- Houses the drive electronics of a vacuum pump, under a water-cooled plate that takes their heat, about 70 W (assumed).
- Datum: pump axis and plate's underside; depths run down, angles from +x.
- Plate: 234 mm across, M4 threads at 110 mm radius, at −94, −45, 24, 76, 128 and 180°; seal ring at 114–116 mm radius. The joint carries the earth.
- Panel: 137 × 57 mm, at y = −100, 34.5 deep. Its 117 × 48 mm board enters from the front.
- Mains inlet: 28 × 40 mm, at x = 92.5, y = −22, 42.5 deep. Its earth lead ends on an M4 screw in the case, at (74, −6), 48 deep.
- Power board: 168 × 148 mm, 48 deep. Its semiconductors need cooled seats 8 mm lower, at (−30, 10) and (46, 40.5).
- Service port: M10 × 1 at −137°, 8 deep.
- IP54, rooms at 5–40 °C; at most 110 mm deep.
- 600 a year.

Posts, heat seats, screw pockets and walls come out of one mould, and 600 cases a year pay for a simple one. The case is gravity die-cast in aluminium A356, with 5 mm walls and 1.5° of draft.

Over the panel's 57 mm height that draft would lean the front by 1.5 mm. The panel and mains faces are therefore cast with stock and milled upright. The window is 120 × 50 mm, so the control board passes with at least 1 mm to spare on each side.

The semiconductors sit on pads raised 5 mm above the floor. Their blind M3 holes are 8.3 mm deep and would pierce a bare 5 mm floor. Heat flows from the pads through floor and walls to the rim.

The rim is machined flat for the seal and stays free of powder coating, because it carries the earth. Four of its screws stand in pockets in the outer wall; the other two pass where the rim overhangs the connector faces.

Two details keep water out at the rim, for IP54. All six screw holes lie inside the seal ring, so water that crept past a bare screw head would meet no seal on its way in; a bonded sealing washer goes under each head. It is about 1 mm thick, and the M4 × 12 screws still reach 6 mm into the plate.

The service port sits 8 mm below the plate, so its 17 mm spot face reaches 0.5 mm above the rim's face and notches the rim's edge. Cut to 115 mm radius, the notch would run under the seal ring. It stops at 116 mm, 0.3 mm outside the ring's groove, and the case can shift only 0.25 mm on its screws. The wall stands barely 0.1 mm proud of that spot face, so it needs 1 mm of casting stock there. The model leaves this stock out; the casting's drawing must add it.

The model, in build123d:

```python
"""Drive case. z runs up from its underside; the plate's underside lies at PLATE_Z."""

from math import dist, radians, tan
from build123d import *

PLATE_Z = 66
BODY_R = 117
EDGE_BREAK = 0.3  # on corners listed as broken; this case lists none
SERVICE_A = -137

class Thread:
    def __init__(self, d, pitch, seal=0, cord=1.5):  # seal, cord: its O-ring
        self.d, self.pitch, self.seal, self.cord = d, pitch, seal, cord

M3 = Thread(3, 0.5)
M4 = Thread(4, 0.7)
M10F = Thread(10, 1, 10)
CASE_WALL, FLOOR_R, CASE_DRAFT, CASE_RIM_Z, CASE_BOLT_R, FRONT_Y, FRONT_W = 5, 2, 1.5, 61, 110, -100, 142
MAINS_X, MAINS_Y, MAINS_Z = 92.5, -22, 23.5
PANEL_Z = 31.5
WINDOW = (120, 50)
PANEL_SCREWS = [(x, y) for x in (-64.5, 64.5) for y in (-23.5, 23.5)]
POWER_Z = 18
POWER_SCREWS = [(57, -64), (-52, -57), (36, 70), (-32, 54), (-75, -16), (73, 7)]  # the first earths the mains filter on the power board
MODULE_AT = (-30, 10)
MODULE_Z = 10
MODULE_PITCH = 38.5
MODULE_PAD = (48, 22)
EARTH_AT = (74, -6)
BOOST_AT = (46, 40.5)
BOOST_PAD = (27, 34)
BOOST_PITCH = 17
BOOST_HOLE = -9
UP = (Align.CENTER, Align.CENTER, Align.MIN)


def radial(angle, r, z, side=0):
    """A place whose z points away from the pump's axis and whose y points up."""
    return Rot(0, 0, angle) * Plane((r, side, z), x_dir=(0, 1, 0), z_dir=(1, 0, 0)).location


def around(r, z, angles):
    return [Rot(0, 0, a) * Pos(r, 0, z) for a in angles]


CASE_ANGLES = (-94, -45, 24, 76, 128, 180)
BOOST_PARTS = [Pos(*BOOST_AT, MODULE_Z) * p for p in GridLocations(0, BOOST_PITCH, 1, 2)]
MODULE_BOLTS = [Pos(*MODULE_AT, MODULE_Z) * p for p in GridLocations(MODULE_PITCH, 0, 2, 1)] + [p * Pos(BOOST_HOLE, 0) for p in BOOST_PARTS]
FRONT, MAINS = radial(-90, -FRONT_Y, PANEL_Z), radial(-90, -MAINS_Y, MAINS_Z, MAINS_X)
MAINS_BOLTS, SERVICE = [Pos(0, -15), Pos(0, 15)], radial(SERVICE_A, 116, 58)  # the port's spot face stops outside the seal ring's groove

class Drilling:
    def __init__(self, places, d, depth, thread=None, tapped=0, flat=False, lead_in=None):
        self.places, self.d, self.depth, self.thread = places, d, depth, thread
        self.tapped, self.flat, self.lead_in = tapped, flat, lead_in


def on(base, places):
    return [base * place for place in places]


def tapped(places, thread, depth, beyond=3):
    return Drilling(places, round(thread.d - thread.pitch, 1), depth + beyond, thread, depth)


def seat(places, d, depth, above=0):
    """A flat-bottomed counterbore or spot face, begun `above` its place."""
    return Drilling([p * Pos(0, 0, above) for p in places], d, depth + above, flat=True)


def port(places, thread, depth, beyond=3):
    """A tapped port with a recess for the O-ring under its plug's head."""
    return [seat(places, thread.seal + 2 * thread.cord, 0.76 * thread.cord), tapped(places, thread, depth, beyond)]


CASE_HOLES = [
    Drilling(around(CASE_BOLT_R, PLATE_Z, CASE_ANGLES), 4.5, 5.3), tapped([FRONT * Pos(p) for p in PANEL_SCREWS], M3, 12),  # the rim's screws, first here, take bonded sealing washers
    seat([MAINS], 22, 9), tapped(on(MAINS, MAINS_BOLTS), M3, 7, 2),
    seat([SERVICE], 17, 0, 3), *port([SERVICE], M10F, 11),
    tapped([Pos(*p, POWER_Z) for p in POWER_SCREWS], M3, 8), tapped([Pos(*EARTH_AT, POWER_Z)], M4, 9, 2.5),
    tapped(MODULE_BOLTS, M3, 6, 1.5)]


def drill(table):
    """Cuts a table of holes into the part that is being built."""
    for hole in table:
        r = hole.d / 2
        mouth = [(hole.thread.d / 2, 0), (hole.thread.d / 2, -hole.tapped), (r, -hole.tapped)] if hole.thread else [(r, 0)]
        mouth = [(r + hole.lead_in[0], 0), (r, -hole.lead_in[1])] if hole.lead_in else mouth
        point = 0 if hole.flat or r > 13 else 0.6 * r
        cutter = Solid.revolve(half_section((0, 0), *mouth, (r, -hole.depth), (0, -hole.depth - point)), 360, Axis.Z)
        add([place * cutter for place in hole.places], mode=Mode.SUBTRACT)


def break_corners(section, corners):
    chamfer([v for v in section.vertices() if any(dist((v.X, v.Y), corner) < 0.01 for corner in corners)], EDGE_BREAK)


def half_section(*corners, broken=()):
    """The half section of a round piece, from (radius, z) corners."""
    with BuildSketch(Plane.XZ, mode=Mode.PRIVATE) as section:
        Polygon(*corners, align=None)
        if broken:
            break_corners(section, broken)
    return section.sketch.face()


def drafted(x0, x1, y0, y1, corner, z, draft):
    """A block from z to above the case, with the given outline at the rim's underside."""
    grow = (z - CASE_RIM_Z) * tan(radians(draft))
    with BuildPart(mode=Mode.PRIVATE) as block:
        with BuildSketch(Pos((x0 + x1) / 2, (y0 + y1) / 2, z)):
            RectangleRounded(x1 - x0 + 2 * grow, y1 - y0 + 2 * grow, corner + grow)
        extrude(amount=PLATE_Z + 4 - z, taper=-draft)
        if z > 0:
            fillet(block.edges().group_by(Axis.Z)[0], FLOOR_R)
    return block.part


def case_form(inset, stock=0):
    """The case's outside or, inset by its wall, the room in it; stock lies on the two connector faces."""
    slope, top, half = tan(radians(CASE_DRAFT)), PLATE_Z + 4, FRONT_W / 2 + 1 - inset
    front, r = FRONT_Y + inset - stock, BODY_R - 0.5 - inset
    with BuildPart(mode=Mode.PRIVATE) as form:
        revolve(half_section((0, inset), (91 - inset, inset), (91.5 - inset, 8 + inset / 2), (r - 30 * slope, 31 + inset / 2), (r + 9 * slope, top), (0, top)))
        if inset:
            fillet(form.edges().group_by(Axis.Z)[0], FLOOR_R)
        add(drafted(-60, 60, -140, front + 1, 3, -1, -CASE_DRAFT), mode=Mode.SUBTRACT)
        add(drafted(half - 1, 140, -140, MAINS_Y + inset - stock + 1, 3 + inset, -1, -CASE_DRAFT), mode=Mode.SUBTRACT)
        with Locations(around(CASE_BOLT_R + 2, 0, [a for a in CASE_ANGLES if a > 0]) + around(BODY_R + 2, 0, [SERVICE_A] if inset else [])):
            Cone(9 + inset, 7 + inset, top, align=UP, mode=Mode.SUBTRACT)
        add(drafted(-half, half, front, 0, 3 + inset, inset, CASE_DRAFT))
        add(drafted(40, 111 - inset, MAINS_Y + inset - stock, 14 - inset, 3 + inset / 2, inset, CASE_DRAFT))
    return form.part


def case_casting(stock):
    with BuildPart(mode=Mode.PRIVATE) as casting:
        add(case_form(0, 2.5))
        split(bisect_by=Plane.XY.offset(CASE_RIM_Z), keep=Keep.BOTTOM)
        with BuildSketch(Plane.XY.offset(CASE_RIM_Z)):
            Circle(BODY_R + stock)
        extrude(amount=PLATE_Z + stock - CASE_RIM_Z, taper=CASE_DRAFT if stock else 0)
        with BuildSketch(Plane.XY.offset(CASE_RIM_Z)):  # lug over the mains inlet
            Polygon((83, -81), (105, -50), (83, -50), align=None)
        extrude(amount=-7, taper=3)
        add(case_form(CASE_WALL), mode=Mode.SUBTRACT)
        with BuildSketch(Plane.XY.offset(CASE_WALL)):
            with Locations(*POWER_SCREWS):
                Circle(4.2)
            with Locations(EARTH_AT):
                Circle(6)
        extrude(amount=POWER_Z + stock - CASE_WALL, taper=3)
        with BuildSketch(Plane.XY.offset(CASE_WALL)):
            for at, pad in ((MODULE_AT, MODULE_PAD), (BOOST_AT, BOOST_PAD)):
                with Locations(at):
                    RectangleRounded(*pad, 3)
        extrude(amount=MODULE_Z + stock - CASE_WALL, taper=3)
    return casting.part


CASE_POCKETS = [((0, CASE_RIM_Z - 35), 170, 70, 8, FRONT_Y), ((MAINS_X + 8, 20), 48, 56, 8, MAINS_Y), ((0, PANEL_Z), *WINDOW, 3.5, FRONT_Y + 16)]

with BuildPart() as case:
    add(case_casting(0))
    for (x, z), width, height, corner, floor in CASE_POCKETS:
        with BuildSketch(radial(-90, -floor, z, x)):
            RectangleRounded(width, height, corner)
        extrude(amount=25, mode=Mode.SUBTRACT)
    drill(CASE_HOLES)

result = case.part
```
